Design the fixed collar that holds the middle crossarm's hanger on a lifter's beam.

The beam is a steel sleeve, 90 mm square with 7 mm corner radii, and this part goes over it from the end and is welded in place. Two hanger cheeks of 8 mm steel plate surround the part and are welded to it. Their windows are 101.2 mm square. Measured from the middle of the part along the beam, the cheeks' inner faces lie at ±25.5 mm.

The hanger pulls straight down with up to 2.1 kN, twice that in a proof test, shared by both cheeks. Normal stock tolerances apply to the beam. 60 a year, indoors.

A short length of square tube does this job with one saw cut at each end. I choose 100 × 3.5 mm section in S355, which enters the cheeks' windows with 1.2 mm to spare in all. Its bore is 93 mm, so it passes over the 90 mm sleeve with 3 mm of play in all. The inner weld bead must be scarfed off, or it would use up that play.

The saddle hangs on the sleeve's top face, so the load goes down into the beam by contact, and the welds mainly keep it in place.

It is 80 mm long. The cheeks' outer faces lie at ±33.5 mm, which leaves 6.5 mm of tube beyond each one for a fillet weld all round. It needs no holes. Zinc coating follows after welding.

CAD program (CadQuery, mm):

```python
"""Centre saddle."""

import cadquery as cq

OVER_SLEEVE = (100, 3.5, 7)
SADDLE_L = 80


def box_tube(section, start, end, height=None):
    """A cold-formed hollow section along X."""
    size, wall, radius = section
    outer = (
        cq.Workplane("YZ")
        .workplane(offset=start)
        .rect(size, height or size)
        .extrude(end - start)
        .edges("|X")
        .fillet(radius)
    )
    bore = (
        cq.Workplane("YZ")
        .workplane(offset=start)
        .rect(size - 2 * wall, (height or size) - 2 * wall)
        .extrude(end - start)
        .edges("|X")
        .fillet(radius - wall)
    )
    return outer.cut(bore)


result = box_tube(OVER_SLEEVE, -SADDLE_L / 2, SADDLE_L / 2)
```
